The underside of a micro servo needs closing, and its lead needs an anchor. Take the centre of the cover's rim as origin, z up; the case above is 20.2 x 8.5 mm there.

- Motor: at x = 6.3, reaches z = -3.5; 6 mm diameter, 5.4 over its last 1 mm.
- Circuit board: underside at z = 0, from x = -7.9 to 3.1, 6.9 wide. It needs support from below.
- Lead: three 0.9 mm cores side by side, soldered to the board at x = -5.3. They leave the -x end at z = -1.55, under a case tongue 2.9 wide that reaches z = -1.3. A 10 N pull must not reach the solder.
- Screws: 1 x 15 mm, heads 1.9 x 0.83, at (9, 3.15) and (-9, -3.15), head seats at z = -3.45.
- Case peg: 1.1 dia x 1, at (9, -3.15).

The whole must pass a 20.5 x 9 mm opening, and nothing may stand below z = -5.7. We build 500,000 a year.

A pull on the lead has to die out before the solder, so the cores are pinched twice. The end wall's notch is 2.0 mm deep under a tongue of 1.3, which leaves 0.7 mm for a 0.9 mm core. Inside, a weir leaves the same 0.7 mm under the board. Its holding force still needs a pull test.

The cover is a 4.3 mm deep tray with 0.7 mm walls, moulded in PA6 for toughness. It draws straight off its core, with half a degree of draft on walls, ribs, weir and sockets. The screw holes and the notches are straight, and short enough to strip. The weir and two side ribs hold the board up.

The screw heads lie in two notched corners, 0.85 mm deep, so they do not stand out. Each notch reaches 1.05 mm inward from its screw and would break through a column of 1.0. The columns therefore widen to 1.35 near the floor, where the motor has narrowed to 5.4 mm. A tapered socket takes the peg, and a matching core lightens the fourth corner.

The part in CadQuery (millimetres):

```python
"""Bottom cover. Z = 0 is its rim; BASE_Z, SEAM_Z, FOOT_Z and LEAD_Z count from a level 8.3 above it."""

import math
import cadquery as cq

CASE_L, CASE_W, CORNER_R = 20.2, 8.5, 0.7
WALL = 0.7
DRAFT = 0.5
EDGE_R = 0.2
INSIDE_R = 0.15
BASE_Z = -12.6
SEAM_Z = -8.3
FIT = 0.05  # a side, where one part enters another
LEAD_IN = 0.1
FOOT_Z = -11.0  # below it the bottom cover's columns are wider
SCREW_X, SCREW_Y = 9.0, 3.15
SCREW_HOLE = 1.1
COLUMN_R, COLUMN_FOOT_R = 1.0, 1.35
NOTCH_R, NOTCH_DEPTH = 1.05, 0.85
PEG_D = 1.1
SCREWS = [(SCREW_X, SCREW_Y), (-SCREW_X, -SCREW_Y)]
PEGS = [(SCREW_X, -SCREW_Y), (-SCREW_X, SCREW_Y)]
RIB_X, RIB_Y, RIB_W = 0.3, 3.0, 0.6  # ribs on the wide walls hold the board by its edges
CORE_D = 0.9
LEAD_Z, LEAD_NOTCH_W, LEAD_PINCH = -9.85, 3.0, 0.2
WEIR_X, WEIR_T = -6.4, 0.8  # the ribbon runs under a tongue and over a weir, and is pinched at both


def case_outline():
    return cq.Sketch().rect(CASE_L, CASE_W).vertices().fillet(CORNER_R)


def rib_outline(x, side):
    """A rib on a wide wall."""
    rib_l = (CASE_W - WALL) / 2 - RIB_Y
    return cq.Sketch().push([(x, side * (RIB_Y + rib_l / 2))]).rect(RIB_W, rib_l)


def drafted(outline, z, height, angle=DRAFT):
    """A prism from z, up or down, that narrows by the draft."""
    return cq.Workplane(origin=(0, 0, z)).placeSketch(outline).extrude(height, taper=angle)


def room(z, height, inset=0.0, column_r=COLUMN_R):
    """The inside of the case, with a column in each corner."""
    walls = cq.Sketch().rect(CASE_L - 2 * WALL - 2 * inset, CASE_W - 2 * WALL - 2 * inset)
    columns = (
        cq.Sketch()
        .rarray(2 * (SCREW_X + column_r), 2 * (SCREW_Y + column_r), 2, 2)
        .rect(4 * column_r + 2 * inset, 4 * column_r + 2 * inset)
        .reset()
        .vertices()
        .fillet(column_r + inset)
    )
    # the columns widen as the room narrows
    return drafted(walls, z, height).cut(drafted(columns, z, height, -DRAFT))


def mouths(part, diameter, z):
    """The round edges of that diameter at that height."""
    return part.edges("%CIRCLE").filter(
        lambda e: abs(2 * e.radius() - diameter) < 1e-3 and abs(e.Center().z - z) < 1e-3
    )


height, foot_z = SEAM_Z - BASE_Z, FOOT_Z - SEAM_Z
rim = cq.Workplane("XY")

cover = drafted(case_outline(), 0, -height).faces("<Z").edges().fillet(EDGE_R)

# the columns widen round the screws' notches
cover = cover.cut(room(0, foot_z))
foot_room = room(foot_z, WALL - height - foot_z, FIT, COLUMN_FOOT_R - FIT)
cover = cover.cut(foot_room.faces("<Z").edges().fillet(INSIDE_R))

# two ribs and the weir hold the board up, and the weir's notch presses the lead against it
for side in (1, -1):
    cover = cover.union(drafted(rib_outline(RIB_X, side), WALL - height, height - WALL - FIT))
weir_foot = cq.Sketch().push([(WEIR_X, 0)]).rect(WEIR_T, CASE_W - WALL)
weir = (
    drafted(weir_foot, WALL - height, height - WALL - FIT)
    .cut(
        cq.Workplane("XY")
        .center(WEIR_X, 0)
        .rect(2 * WEIR_T, LEAD_NOTCH_W)
        .extrude(-(CORE_D - LEAD_PINCH))
    )
    .edges("|Y")
    .edges(">>Z[-2]")
    .fillet(INSIDE_R)
)
cover = cover.union(weir)

# the screws' heads lie in two notched corners
notch_outline = (
    cq.Sketch()
    .push([(x + math.copysign(NOTCH_R, x), y + math.copysign(NOTCH_R, y)) for x, y in SCREWS])
    .rect(4 * NOTCH_R, 4 * NOTCH_R)
    .reset()
    .vertices()
    .fillet(NOTCH_R)
)
cover = cover.cut(cq.Workplane(origin=(0, 0, -height)).placeSketch(notch_outline).extrude(NOTCH_DEPTH))
cover = cover.copyWorkplane(rim).pushPoints(SCREWS).hole(SCREW_HOLE, height)
cover = mouths(cover, SCREW_HOLE, NOTCH_DEPTH - height).chamfer(LEAD_IN)

socket_r, socket_l = PEG_D / 2 + FIT, height - WALL
# for the peg, and a core in the fourth column
cover = cover.cut(cq.Workplane("XY").pushPoints(PEGS).circle(socket_r).extrude(-socket_l, taper=DRAFT))
# for the lead
cover = cover.cut(
    cq.Workplane("XY")
    .center(-CASE_L / 2, 0)
    .rect(3 * WALL, LEAD_NOTCH_W)
    .extrude(-(SEAM_Z - LEAD_Z + CORE_D / 2))
)

result = cover
```
